Air reaches this conveyor through its moving ram. Your part takes the hose fitting, leads the air into the ram and holds the ram to the end plate.

Datum is the plate's outer face, depths going inward. The plate has a 16.2 mm hole. The ram, 20 mm outside, butts against a recess floor at depth 6.5. Inside it is threaded M16 x 1 to depth 18.5, and from 23.5 on it has a smooth 12 mm bore.

The hose fitting is G1/4, ISO 228, and needs 11 mm of thread. Supply is oiled air at up to 6 bar, and nothing may leak past the ram's thread. The whole moves 25 mm, 120 times a minute, so the hose tugs at it. Assembly is by hand tools. 600 a year.

One brass turning does all three jobs; it is nickel plated.

- A 20 mm head, 7 high, bears on the plate. The M16 x 1 shank behind it reaches depth 17 and draws the ram into its recess, with about 10 mm of thread engaged. Medium thread locker keeps the shaking and the hose from working it loose; hand tools still undo it.
- An 11.9 mm nose runs on to depth 28.5. Its O-ring groove lies at 24.5 to 26.5, in the smooth bore, so the thread stays dry.
- The G1/4 thread starts in the head and continues 4 mm into the shank. There the wall is 1.4 mm. That is the weak spot: the hose fitting must not be overtightened.
- A 6 mm hexagon is broached through the middle. It takes the key for assembly and then carries the air, with 31 mm² of opening.

CAD program (build123d, mm):

```python
"""Port boss. z runs inward from the head's outer face; the plate's outer face, from which the brief counts depths, is at z = 7."""

import math
from collections import namedtuple
from build123d import *

Groove = namedtuple("Groove", "d z width")  # diameter of its floor, where it starts, width
Thread = namedtuple("Thread", "d pitch drill")
M16_FINE = Thread(16, 1, 15)
G_QUARTER = Thread(13.16, 1.337, 11.8)  # air port G1/4, ISO 228
EDGE = 0.5  # broken edges and small lead-ins
THREAD_LEAD = 0.7  # chamfer at the start of a thread
SLIP = 0.1  # play of a spigot that only carries a seal
CORD_GROOVE = 2
CORD_DEPTH = 1.2
ROD_D = 20
RAM_BORE = 12
BOSS_H = 7
BOSS_THREAD, BOSS_L, BOSS_KEY, BOSS_NOSE_BORE, BOSS_NOSE_DEPTH = (12, 24), 35.5, 6, 7, 7
PORT_TAP, PORT_DRILL = 11, 13.5
BOSS_OUTLINE = [(ROD_D, 0, EDGE), (ROD_D, BOSS_H), (M16_FINE.d, BOSS_H), (M16_FINE.d, BOSS_THREAD[1], THREAD_LEAD),
                (RAM_BORE - SLIP, BOSS_THREAD[1]), (RAM_BORE - SLIP, BOSS_L, EDGE)]
BOSS_GROOVE = Groove(RAM_BORE - 2 * CORD_DEPTH, 31.5, CORD_GROOVE)


def corners(outline):
    """An outline with its chamfers drawn out, without the end points on the axis."""
    points, out = [(0, outline[0][1]), *outline, (0, outline[-1][1])], []
    for before, (d, z, *size), after in zip(points, points[1:], points[2:]):
        if not size:
            out.append((d, z))
            continue
        for other in (before, after):
            run = math.hypot((other[0] - d) / 2, other[1] - z)
            out.append((d + (other[0] - d) * size[0] / run, z + (other[1] - z) * size[0] / run))
    return out


def section(points):
    """The half section through these (diameter, z) points."""
    with BuildSketch(Plane.XZ) as sketch:
        with BuildLine():
            Polyline([(d / 2, z) for d, z in points], close=True)
        make_face()
    return sketch.sketch


def solid_section(outline):
    return section([(0, outline[0][1]), *corners(outline), (0, outline[-1][1])])


def cut_groove(groove, to_d):
    """A square groove from its floor to the given diameter."""
    far = groove.z + groove.width
    revolve(section([(groove.d, groove.z), (to_d, groove.z), (to_d, far), (groove.d, far)]), Axis.Z, mode=Mode.SUBTRACT)


def cut_bore(at, along, outline):
    """A stepped hole; its outline is (diameter, depth) from the mouth."""
    revolve(Plane(at, z_dir=along) * solid_section(outline), Axis(at, along), mode=Mode.SUBTRACT)


def drill_point(d, depth, to_d=0.01):
    """The end of a drilled hole, with the cone of a 118 degree drill."""
    return [(d, depth), (to_d, depth + (d - to_d) / 2 / math.tan(math.radians(59)))]


def tapped(thread, tap_depth, start=0):
    """A thread at its major diameter, ending on the tap drill's diameter."""
    return [(thread.d, start), (thread.d, tap_depth), (thread.drill, tap_depth)]


ORIGIN, UP, DOWN = (0, 0, 0), (0, 0, 1), (0, 0, -1)

with BuildPart() as boss:
    revolve(solid_section(BOSS_OUTLINE), Axis.Z)
    cut_groove(BOSS_GROOVE, ROD_D)
    cut_bore(ORIGIN, UP, [*tapped(G_QUARTER, PORT_TAP), *drill_point(G_QUARTER.drill, PORT_DRILL)])
    cut_bore((0, 0, BOSS_L), DOWN, [(BOSS_NOSE_BORE, 0), *drill_point(BOSS_NOSE_BORE, BOSS_NOSE_DEPTH)])
    with BuildSketch():
        RegularPolygon(BOSS_KEY / 2, 6, major_radius=False)  # for a 6 mm hex key; the air passes through it
    extrude(amount=BOSS_L, mode=Mode.SUBTRACT)

result = boss.part
```
